Two hanger plates stand under the rails of a robot's panel gripper, and this member ties them together. Each plate is 6 mm thick with a 40.2 mm round hole. Their outer faces lie 111 mm either side of the gripper's middle plane, and there is room for 120 mm each way, since a sensor lead crosses just beyond one end. The frame is mild steel, and this joint never needs to come apart. Allow for a knock of 1 kN at mid-span from any direction, and remember that the arm carries every gram. One gripper uses one, so 400 a year.

The round holes ask for a round tube of 40 mm, which is a stock size. With a 4 mm wall its section modulus is 3,700 mm³. A 1 kN knock in the middle of the 210 mm clear span gives at most 1,000 × 210 / 4 = 53 N m, or 14 MPa. Solid bar would weigh almost three times as much for no use.

I saw it to 236 mm. Each end then stands 7 mm proud of its hanger, which leaves a ledge for a fillet weld all round. S235 matches the frame and welds without preparation. The sawn ends are tumbled to take off the burr, and paint goes on with the whole frame.

CAD program (FreeCAD, mm):

```python
"""Cross tube."""

import FreeCAD as App
import Part
from FreeCAD import Vector

RAIL_WIDE = 40
RAIL_Y = 98
BOOM_D = 40
BOOM_WALL = 4

half = RAIL_Y + RAIL_WIDE / 2
CROSS_TUBE_ENDS = (-half, half)


def round_tube(d, wall, ends):
    start, end = ends
    base = Vector(0, 0, start)
    outside = Part.makeCylinder(d / 2, end - start, base)
    bore = Part.makeCylinder(d / 2 - wall, end - start, base)
    return outside.cut(bore)


result = round_tube(BOOM_D, BOOM_WALL, CROSS_TUBE_ENDS)
Part.show(result)
```
